- Sets the height of a sprung castor beside a truck's drive wheel.
- The drive tyre may lose 6 mm of its radius in service. The truck then sinks, and the castor's springs press harder by 27 N for each mm.
- The extra load on a castor must be kept under 100 N by a mechanic with a hex key.
- Sits between the castor's top plate, 84 x 68 mm, and a flat carrier plate above it. Four M6 screws pass through at 66 x 50 centres.
- The stack carries about 350 N, in dust and floor dirt.
- Two castors a truck, 200 trucks a year.

100 N at 27 N a mm allows 3.7 mm of wear between corrections. I take 3 mm, which lets the load drift by 81 N. Two such shims above each castor cover the 6 mm, so a truck has four and the year needs 800.

As the tyre wears, one comes out on each side. Open slots would let it out with the screws only loosened, but also if they worked loose on the road. I take closed 6.6 mm holes, and the screws are withdrawn for each change. The outline copies the castor's own top, 84 x 68 with 8 mm corners; nothing stands out to catch dirt or a hand.

Laser-cut S235 sheet gives the thickness without machining. The pieces are small enough to tumble, which takes off burrs that would hold the stack apart, and zinc keeps them from rusting together.

CAD program (FreeCAD, mm):

```python
"""Caster shim."""

import FreeCAD as App
import Part
from FreeCAD import Vector


def four(x, y, centre=(0, 0)):
    return [(centre[0] + i * x, centre[1] + j * y) for i in (1, -1) for j in (1, -1)]


CLEAR = {3: 3.4, 4: 4.5, 5: 5.5, 6: 6.6, 8: 9, 10: 11, 12: 13.5}
CASTER_TOP = (84, 68)
CASTER_SCREWS = four(33, 25)
SHIM_T = 3


def holes(d, points):
    return [Part.makeCylinder(d / 2, SHIM_T + 2, Vector(x, y, -1)) for x, y in points]


length, width = CASTER_TOP
plate = Part.makeBox(length, width, SHIM_T, Vector(-length / 2, -width / 2, 0))
corners = [e for e in plate.Edges if e.BoundBox.ZLength > SHIM_T / 2]
plate = plate.makeFillet(8, corners)

result = plate.cut(holes(CLEAR[6], CASTER_SCREWS))
Part.show(result)
```
